Between the two mirrored gear trains of a toy's gearbox there is room for one divider that supports both. Coordinates: x forward, z above the floor, d to either side of the middle plane, mm.

- The gearbox halves meet it with 6.6 posts at d ±0.8, at (4.4, 41.6) and (-18, 72.5). A 4.2 spigot passes through each.
- 2 mm steel pins cross it at (-14.9, 57.8) and (-3.1, 62.1).
- On the second pin, crown wheels push inward on both sides; their hubs end at d ±0.85.
- On the first, gear hubs end at d ±1.3.
- At (-8, 48) each side's output gear has a 2.4 journal that ends at d ±0.7. Each needs a bearing, about 5 N in a stall. Wheels sweep past there from d 5.9 outward.

Greased; 50,000 a year.

One ABS moulding, the same on both faces, does three jobs: thrust face, pin support and inner bearing.

The plate is 1.6 mm thick, which fills the space between the posts, so the halves clamp it without screws of its own. Its outline is the five-cornered figure between the five centres, with 3.3 mm round it.

The pins fit in 2.02 mm holes and locate the plate. The spigot holes are 4.4 mm, 0.2 loose, so they do not fight the pins.

The bare face backs the crown wheels with 0.05 mm of play. On the other pin a 3.2 mm boss rises to 1.2 and stops the gear hubs at 0.1.

For the output journals, 5 mm bosses stand out to d 4.0, well short of the wheels. Their bores are 2.5 mm and blind, with a 1.2 mm web left between the two sides.

The part in CadQuery (millimetres):

```python
"""Gearbox middle. Located by the two gear pins and clamped between the halves' posts. It backs both crown wheels and bears the output gears' inner ends.
Drawn lying flat: x is forward, y the height above the floor, and z the distance d from the middle plane."""

import math
import cadquery as cq

PLAY = 0.1                      # off each side of a piece
DRAFT = 0.5
DRIVE_X, DRIVE_Z = -8.0, 48.0
MODULE = 0.5
PINION = 10
WHEEL = 40
OUTPUT = 38
GEAR_PIN = 2.0
MOUTH = 0.4                     # lead-in of the output journals' bores


def polar(start, distance, angle):
    a = math.radians(angle)
    return (start[0] + distance * math.cos(a), start[1] + distance * math.sin(a))


OUTPUT_AT = (DRIVE_X, DRIVE_Z)
CLUSTER_ANGLE, CROWN_ANGLE = 125, 20    # of each pin from the one before it
CLUSTER_AT = polar(OUTPUT_AT, MODULE * (PINION + OUTPUT) / 2, CLUSTER_ANGLE)
CROWN_AT = polar(CLUSTER_AT, MODULE * (PINION + WHEEL) / 2, CROWN_ANGLE)
CASE_POSTS = ((4.4, 41.6), (-18.0, 72.5))
MID_Y = 0.8
MID_R = 3.3                     # its rim round the posts and pins
POST_PILOT = 4.2
CLUSTER_END = 1.3
STUB_D, STUB_END, STUB_BOSS = 2.4, 0.7, 4.0     # the output gears' inner journals
SLANT = math.tan(math.radians(DRAFT))


def turned(centre, profile):
    """Corners (radius, z) revolved about the upright axis through centre."""
    return (
        cq.Workplane("XZ", origin=(centre[0], centre[1], 0))
        .polyline(profile).close()
        .revolve(360, (0, 0, 0), (0, 1, 0))
    )


def peg(centre, d, z0, z1):
    """A round boss or core of diameter d at z0, narrowing by the draft to z1."""
    return turned(centre, [(0, z0), (d / 2, z0), (d / 2 - abs(z1 - z0) * SLANT, z1), (0, z1)])


def rod(centre, d, z0, z1):
    return turned(centre, [(0, z0), (d / 2, z0), (d / 2, z1), (0, z1)])


def lead_in(centre, d, z, size=MOUTH):
    """The chamfer at the mouth of a bore that opens upward at z."""
    return turned(centre, [(0, z - size - 0.2), (d / 2 - 0.2, z - size - 0.2), (d / 2 + size, z), (0, z)])


half = (
    cq.Workplane("XY")
    .polyline([CASE_POSTS[0], CROWN_AT, CASE_POSTS[1], CLUSTER_AT, OUTPUT_AT]).close()
    .offset2D(MID_R)
    .extrude(MID_Y)
    .union(peg(OUTPUT_AT, 2 * STUB_D + 0.2, MID_Y, STUB_BOSS))
    .cut(peg(OUTPUT_AT, STUB_D + 0.1, STUB_BOSS, STUB_END - PLAY))
    .cut(lead_in(OUTPUT_AT, STUB_D + 0.1, STUB_BOSS))
    .union(rod(CLUSTER_AT, 3.2, MID_Y, CLUSTER_END - PLAY))
)
for centre, d, mouth in (
    (CLUSTER_AT, GEAR_PIN + 0.02, CLUSTER_END - PLAY),
    (CROWN_AT, GEAR_PIN + 0.02, MID_Y),
    *[(c, POST_PILOT + 2 * PLAY, MID_Y) for c in CASE_POSTS],
):
    half = half.cut(rod(centre, d, 0, mouth)).cut(lead_in(centre, d, mouth, 0.3))

result = half.mirror("XY", union=True)
```
